A toothed pulley sits on the end of a screw shaft and must be held against the shaft's shoulder. Design the washer that holds it.

Zero is the outer face of the pulley's hub. The hub is 50 mm across with a 28 mm bore, and its keyway, 8 mm wide, reaches 17.3 mm from the axis. The shaft ends 0.5 mm inside the hub and has an M6 thread in its centre, 17 mm deep.

A fixed cover floor stands 6.5 mm from the hub's face, and nothing may touch it. The shaft turns at up to 1500 rpm, both ways. The belt's torque goes through the key, so the washer sees only the clamp of its screw. Needed: 400 a year.

Only 6.5 mm lie between hub and cover, too little for a washer with a screw head on top. The head therefore sinks in: a countersunk M6 in a washer 5 mm thick leaves 1.5 mm free.

The countersink is 13.5 mm across at 90° and 3.45 mm deep, so 1.55 mm of straight hole remains under it.

At 38 mm the washer covers the keyway, whose far edge lies 17.3 mm out, and keeps the key in. It rests on the hub alone, because the shaft ends 0.5 mm short. All of the screw's pull thus goes into the pulley.

C45 bar is turned, countersunk and parted off, with both outer edges broken 0.5 mm.

The part in CadQuery (millimetres):

```python
"""End washer."""

import cadquery as cq

EDGE = 0.5
CLEAR = {3: 3.4, 4: 4.5, 5: 5.5, 6: 6.6, 8: 9, 10: 11}  # clearance holes
END_M = 6
WASHER_D, WASHER_T, CSK_D = 38, 5, 13.5

washer = (
    cq.Workplane("XY")
    .circle(WASHER_D / 2)
    .extrude(WASHER_T)
    .edges("%CIRCLE")
    .chamfer(EDGE)
    .faces(">Z")
    .workplane(origin=(0, 0, WASHER_T))
    .cskHole(CLEAR[END_M], CSK_D, 90)
)

result = washer
```
